Design the left half of the case round a snow thrower's worm drive. It hangs on its shafts in wet snow and must keep grease in.

Datum: the auger axis at the joint plane; y to the rear, z up.
- Wheel: on the auger axis, 57.5 mm across, 25 mm wide, centred on the joint.
- Worm: along y at z = 41, 37 mm across from y = -17 to 17. A thrust bearing, 31.5 mm across, ends at y = 38.2.
- Shaft bushes: 25.4 mm outside, 16 mm long with a 31.75 x 3.2 mm flange. One sits on the auger axis in this half; two on the worm's axis are shared with the right half. Seals are 25.4 x 3.2 mm: one on the auger axis in this half, and one, shared, where the worm's shaft leaves to the rear. In front that shaft ends inside the case, at y = -33.
- Worm thrust: 2.9 kN to the rear.
- The right half has a 6 mm flange with clearance holes for 6 x 12 mm thread-forming screws at (y, z) = (-40, 66), (50, 68), (-41, 12), (48, 10), (0, -43).
- A 6.4 mm grease plug sits in the joint on top, at y = 5.
- A spacer turns 35 mm from the joint.
- 50,000 a year.

Two crossing round rooms with an even wall suit die casting, so this half is A380 aluminium with 3.5 mm walls. It is split on the plane that holds the worm's axis, which lets every room open toward the joint and leave the die.

The rooms follow the gears: 2 mm round the worm and at least 1.7 mm round the wheel. Where the worm's room steps down to the 25.4 mm seat, the rear bush's flange bears on the end wall. The 2.9 kN shears a ring about 32 mm across and 3.5 mm thick, shared with the other half, at 8 MPa.

The wheel's bush seat is bored after casting, since it sets the gear's position. Its hub ends 34 mm from the joint, 1 mm short of the spacer, with the seal at its mouth.

The joint flange is 6 mm thick and takes a bead of sealant. Its five cored holes are 5.4 mm at the joint, for the screws to form their own threads, and their draft opens them to 5.6 mm at the outer face. A 4.8 mm hole is too tight for A380: a finished M6 thread has a core of 4.92 mm, so the metal would have nowhere to go and the screws would jam or snap. Half of the plug's hole lies in the top edge.

The model, in CadQuery:

```python
"""Left gearcase."""

import cadquery as cq

CASE_PILOT = 5.4  # holes for M6 thread-forming screws in A380, at the joint
WORM_M = 2.5
WORM_PD = 32
WORM_TEETH = 20
WORM_GEAR_W = 25
WORM_FROM, WORM_END = -17, 33
THRUST_RACE = 2.4
THRUST_CAGE = 2.8
THRUST_END = WORM_END + THRUST_RACE + THRUST_CAGE
WORM_RISE = (WORM_PD + WORM_M * WORM_TEETH) / 2
BUSH_D = 25.4
BUSH_FLANGE = 3.2
CASE_WALL = 3.5
CASE_FLANGE = 6
CASE_HUB = 34
CASE_NOSE = 62
CASE_FRONT = WORM_FROM - BUSH_FLANGE - 0.3
CASE_BACK = THRUST_END + BUSH_FLANGE + 0.1
CASE_CHEEK = WORM_GEAR_W / 2 + BUSH_FLANGE + 0.2
CASE_BARREL = WORM_PD / 2 + WORM_M + 2
CASE_WHEEL = WORM_M * (WORM_TEETH / 2 + 1) + 3
CASE_TOP, PLUG_Y, PLUG_D = 76, 5, 6.4
CASE_SCREWS = [(-40, 66), (50, 68), (-41, 12), (48, 10), (0, -43)]


def outline(*corners):
    """A closed outline through corners (x, y) or (x, y, radius)."""
    sketch = cq.Sketch().polygon([c[:2] for c in corners + corners[:1]])
    for x, y, r in (c for c in corners if len(c) > 2):
        sketch.reset().vertices(cq.selectors.NearestToPointSelector((x, y, 0))).fillet(r)
    return sketch.reset()


def cored(d, places, depth, draft=1):
    """Holes of diameter d that widen along z, to come off their pins."""
    return cq.Workplane("XY").pushPoints(places).circle(d / 2).extrude(depth, taper=-draft)


def turned(plane, *corners):
    """A body of revolution about the y of the plane, from its (radius, y) corners."""
    return cq.Workplane(plane).placeSketch(outline(*corners)).revolve(360, (0, 0, 0), (0, 1, 0))


WHEEL_PLANE = cq.Plane.named("XZ")
WORM_PLANE = cq.Plane(origin=(0, WORM_RISE, 0), xDir=(0, 1, 0), normal=(0, 0, -1))  # its y runs along the worm


def gearcase_room():
    """The rooms of worm and wheel, with the seats of the worm's bushes."""
    seat = BUSH_D / 2
    worm = turned(
        WORM_PLANE,
        (0, -40),
        (seat, -39.5),
        (seat, CASE_FRONT),
        (CASE_BARREL, CASE_FRONT + 0.1),
        (CASE_BARREL, CASE_BACK - 0.1),
        (seat, CASE_BACK),
        (seat, 70),
        (0, 70),
    )
    wheel = turned(
        WHEEL_PLANE,
        (0, -1),
        (CASE_WHEEL + 0.6, -1),
        (CASE_WHEEL, CASE_CHEEK, 1.5),
        (0, CASE_CHEEK),
    )
    return worm.union(wheel)


def gearcase(screw_d):
    """One half, on its joint face, which takes a bead of sealant: x is the machine's y, y its z.

    This is the right half; the left one is its mirror image, so there x runs to the front.
    """
    w = CASE_WALL
    neck, barrel = BUSH_D / 2 + w, CASE_BARREL + w
    flange = outline(
        (-50, CASE_TOP, 10),
        (-50, -15, 25),
        (-22, -52, 25),
        (14, -52, 22),
        (CASE_NOSE, 5, 12),
        (CASE_NOSE, CASE_TOP, 10),
    )
    worm_case = turned(
        WORM_PLANE,
        (0, -44),
        (neck - 1, -43, 3),
        (neck, CASE_FRONT - w - 1),
        (barrel, CASE_FRONT - w, 3),
        (barrel, CASE_BACK + w, 3),
        (neck, CASE_BACK + w + 1),
        (neck, CASE_NOSE + 1),
        (0, CASE_NOSE + 2),
    )
    wheel_case = turned(
        WHEEL_PLANE,
        (0, 0),
        (CASE_WHEEL + w + 0.6, 0),
        (CASE_WHEEL + w, CASE_CHEEK + w, 4),
        (neck + 1, CASE_CHEEK + w, 1.5),
        (neck, CASE_HUB),
        (0, CASE_HUB),
    )
    above_joint = cq.Workplane("XY").box(400, 400, 100, centered=(True, True, False))
    bore = cq.Workplane("XY", origin=(0, 0, -1)).circle(BUSH_D / 2).extrude(CASE_HUB + 2)
    plug = cq.Workplane("XZ", origin=(PLUG_Y, CASE_TOP, 0)).circle(PLUG_D / 2).extrude(18, both=True)
    return (
        cq.Workplane("XY")
        .placeSketch(flange)
        .extrude(CASE_FLANGE, taper=2)
        .union(worm_case)
        .union(wheel_case)
        .intersect(above_joint)
        .cut(gearcase_room())
        .cut(bore)
        .cut(cored(screw_d, CASE_SCREWS, CASE_FLANGE + 1))
        .cut(plug)
    )


result = gearcase(CASE_PILOT).mirror("YZ")
```
